Each end of a worm that aims a fire monitor needs a support that guides its shaft and takes its thrust: up to 1.8 kN along the axis and 0.6 kN across it, at 75 rpm. From the worm's middle, the journal is 15.95 mm across from 31 mm outward; the fixed washer of a thrust ball bearing, 30 mm across and 2.7 thick, has its back at 33 mm; and the cast housing has a 34 mm bore that ends at 60 mm in a face 56 mm across, with four M5 threads on a radius of 22.5 mm. A gearmotor or cover may be screwed on outside. The housing is packed with grease and stands in spray; 400 a year.

At 75 rpm under 0.6 kN a plain bearing will do across the axis. Phosphor bronze runs well on a steel journal and is strong enough to be the thrust seat and the flange too, so one turned piece does all three jobs.

The 16 mm bore is 33 mm long, which keeps the pressure near 1.2 MPa. At the inner end a pocket 30.1 mm across centres the thrust washer. It is 2.55 mm deep, so the washer stands slightly proud and its balls clear the rim.

A 33.97 mm spigot locates the piece in the housing. Thrust pushes it outward, so a 6 mm flange with four 5.5 mm holes holds it back: 450 N a screw at the peak. The flange is 56 mm across like the housing's face, and flat outside, so that a gearmotor can be clamped on by the same screws.

CAD program (CadQuery, mm):

```python
"""Worm bearing."""

from math import cos, radians, sin
import cadquery as cq

CLEAR = {3: 3.4, 4: 4.5, 5: 5.5, 6: 6.6, 8: 9, 10: 11, 12: 13, 16: 16.5}


def polar(r, angle, about=(0, 0)):
    return (about[0] + r * cos(radians(angle)), about[1] + r * sin(radians(angle)))


WORM_COLLAR = 24
WORM_JOURNAL = 16
THRUST_BEARING, THRUST_WASHER_T = (17, 30, 9), 2.7  # 51103
WORM_BOSS_D = 56
WORM_BOSS_HALF = 60
WORM_BORE = 34
WORM_FLANGE = 6
WORM_SCREWS = [polar(22.5, 45 + 90 * k) for k in range(4)]
WORM_SEAT = WORM_BOSS_HALF + WORM_FLANGE

THRUST_END = WORM_COLLAR + THRUST_BEARING[2]

seat, rim, floor = THRUST_BEARING[1] + 0.1, THRUST_END - THRUST_WASHER_T + 0.2, THRUST_END + 0.05
journal_r, spigot_r, flange_r = WORM_JOURNAL / 2, (WORM_BORE - 0.03) / 2, WORM_BOSS_D / 2

bearing = (
    cq.Workplane("XZ")
    .polyline([
        (journal_r, floor + 0.5),
        (journal_r + 0.5, floor),
        (seat / 2, floor),
        (seat / 2, rim),
        (spigot_r - 0.6, rim),
        (spigot_r, rim + 0.6),
        (spigot_r, WORM_BOSS_HALF),
        (flange_r, WORM_BOSS_HALF),
        (flange_r, WORM_SEAT - 0.5),
        (flange_r - 0.5, WORM_SEAT),
        (journal_r + 0.5, WORM_SEAT),
        (journal_r, WORM_SEAT - 0.5),
    ])
    .close()
    .revolve(360, (0, 0, 0), (0, 1, 0))
    .faces(">Z")
    .workplane(origin=(0, 0, 0))
    .pushPoints(WORM_SCREWS)
    .hole(CLEAR[5])
)

result = bearing
```
